This body lays five separate gas sheets on a 200 mm wafer: vapour in the middle, nitrogen beside it, ozone outside. Datum: middle of its foot; x across, y along, z up, mm.

- Foot: rests on a plate with a 13 × 239 slot; outlets at z −12.5. M4 screws at x ±18, y ±35, ±105. O-ring line 52 × 250.
- Ends at y ±115: brazed caps, 64 × 60, on 3 mm dowels at x ±24, z 23.
- Five 6 mm tubes blow upward inside: x ±9, z 12 (ozone); ±9, 25 (nitrogen); 0, 34 (vapour).
- Top, z 60: C-rings 9.5 × 1.2 at (−11.5, 0), (0, −55), (11.5, −19) for gas, (±26, 98) for water; M4 screws 10 either side along y. M6 lifting rods at (0, 0), (0, 60).
- Front cap, at y −115: gas at x 0, ±11.5, z 45; water at ±26, 5.

Water 4 bar; 70 °C. 100 yearly.

Vapour and ozone must stay apart, so everything is cut into one solid and no seal lies between them along its length. 304L suits the brazed caps.

The block is milled, and its bores are gun drilled to 9.3 mm, leaving 1.65 mm round each tube for the gas to spread. After stress relief, a wire cuts one 0.8 mm slot from each bore to the nose. The middle slot drops straight; the others leave at 45° and turn down, to end 2 mm apart. The wire must run right through, which the caps make good.

The webs between slots are 1.2 mm thick and about 30 mm tall at most, so they need care in handling.

Each top port drops into a 4.4 mm passage that leads to the front cap. The two water passages lie above the O-ring's long sides, with 2.8 mm of steel between, and keep it cool. Ring seats are 1 mm deep, so the 1.2 mm rings are squeezed by 0.2 mm.

The model, in CadQuery:

```python
"""Injector block."""

import cadquery as cq
from math import atan2, degrees, hypot, radians, tan

M4 = 4
M4_CORE = 3.3
M6, M6_CORE = 6, 5
TAP_DEPTH, CORE_SPARE = 9, 1.5  # the core hole runs on under the tap
BLOCK_W = 64
BLOCK_L = 230
BLOCK_H = 60
NOSE_W = 12
NOSE_H = 12.5
BORE_D, BORE_X, OZONE_Z, NITROGEN_Z, PRECURSOR_Z = 9.3, 9, 12, 25, 34
BORES = [(-BORE_X, OZONE_Z), (-BORE_X, NITROGEN_Z), (0, PRECURSOR_Z), (BORE_X, NITROGEN_Z), (BORE_X, OZONE_Z)]
SLOT_W, SLOT_PITCH = 0.8, 2
PASSAGE_D, GAS_PITCH, GALLERY_Z = 4.4, 11.5, 45
WATER_X, WATER_Y, WATER_Z = 26, 98, 5
WATERWAYS = [(-WATER_X, WATER_Z), (WATER_X, WATER_Z)]
DOWELS = [(-24, 23), (24, 23)]
DOWEL_DEPTH = 6
DOWEL_TIGHT = 2.97
BLOCK_SCREWS = [(x, y) for x in (-18, 18) for y in (-105, -35, 35, 105)]
LIFT_HOLES, LIFT_DEPTH = [(0, 0), (0, 60)], 12  # M6 for two lifting rods
SEAL_H = 1
SEAL_SEAT = 9.6
PORT_HOLE = 4
PORT_SCREW = 10
OZONE, NITROGEN, PRECURSOR = (-GAS_PITCH, 0, 274, 1, 5, 240), (0, -55, 277, 7, 3, 211), (GAS_PITCH, -19, 287, 6, 0, 213)
GAS_LINES = [OZONE, NITROGEN, PRECURSOR]
PORTS = [(x, y, GALLERY_Z) for x, y, *_ in GAS_LINES] + [(x, WATER_Y, z) for x, z in WATERWAYS]
PORT_SCREWS = [(x, y + s * PORT_SCREW) for x, y, _ in PORTS for s in (-1, 1)]


def drilled(d, depth, point=140):
    """The room of a blind hole, down from z = 0."""
    return (
        cq.Workplane("XZ")
        .polyline([(0, 0), (0, -depth - d / 2 / tan(radians(point / 2))), (d / 2, -depth), (d / 2, 0)])
        .close()
        .revolve(360, (0, 0, 0), (0, 1, 0))
    )


def tapped(d, core, depth, point=140):
    """The room of a blind thread, down from z = 0."""
    return drilled(core, depth + CORE_SPARE, point).union(cq.Workplane("XY").circle(d / 2).extrude(-depth))


def placed(plane, points, tool):
    """A copy of the tool at each point of the plane."""
    return plane.pushPoints(points).eachpoint(lambda loc: tool.val().moved(loc), True)


def slot_lines():
    """Each gas slot but the middle one leaves its bore at 45 degrees, and all run down through the nose."""
    for k, (x, z) in enumerate(BORES, -2):
        lip = k * SLOT_PITCH
        knee = [(lip, z - abs(x - lip))] if k else []
        yield [(x, z), *knee, (lip, -NOSE_H - 1)]


front = cq.Workplane("XZ", origin=(0, -BLOCK_L / 2, 0))
back = cq.Workplane(cq.Plane((0, BLOCK_L / 2, 0), (-1, 0, 0), (0, 1, 0)))
top = cq.Workplane("XY", origin=(0, 0, BLOCK_H))
underside = cq.Workplane(cq.Plane((0, 0, 0), (1, 0, 0), (0, 0, -1)))

block = (
    front.moveTo(0, BLOCK_H / 2)
    .rect(BLOCK_W, BLOCK_H)
    .extrude(-BLOCK_L)
    .union(front.rect(NOSE_W, 2 * NOSE_H).extrude(-BLOCK_L))
)
for line in slot_lines():
    for (x1, z1), (x2, z2) in zip(line, line[1:]):
        block = block.cut(
            front.moveTo((x1 + x2) / 2, (z1 + z2) / 2)
            .slot2D(hypot(x2 - x1, z2 - z1) + SLOT_W, SLOT_W, degrees(atan2(z2 - z1, x2 - x1)))
            .extrude(-BLOCK_L)
        )
block = block.cut(front.pushPoints(BORES).circle(BORE_D / 2).extrude(-BLOCK_L))

for x, y, z in PORTS:  # each port drops into a passage that runs to the front cap
    block = (
        block.cut(placed(front, [(x, z)], drilled(PASSAGE_D, BLOCK_L / 2 + y + PASSAGE_D)))
        .cut(placed(top, [(x, y)], drilled(PORT_HOLE, BLOCK_H - z)))
        .cut(top.moveTo(x, y).circle(SEAL_SEAT / 2).extrude(-SEAL_H))
    )

m4_hole = tapped(M4, M4_CORE, TAP_DEPTH)
dowel_hole = drilled(DOWEL_TIGHT, DOWEL_DEPTH)
block = (
    block.cut(placed(top, PORT_SCREWS, m4_hole))
    .cut(placed(underside, BLOCK_SCREWS, m4_hole))
    .cut(placed(top, LIFT_HOLES, tapped(M6, M6_CORE, LIFT_DEPTH)))
    .cut(placed(front, DOWELS, dowel_hole))
    .cut(placed(back, DOWELS, dowel_hole))
)

result = block
```
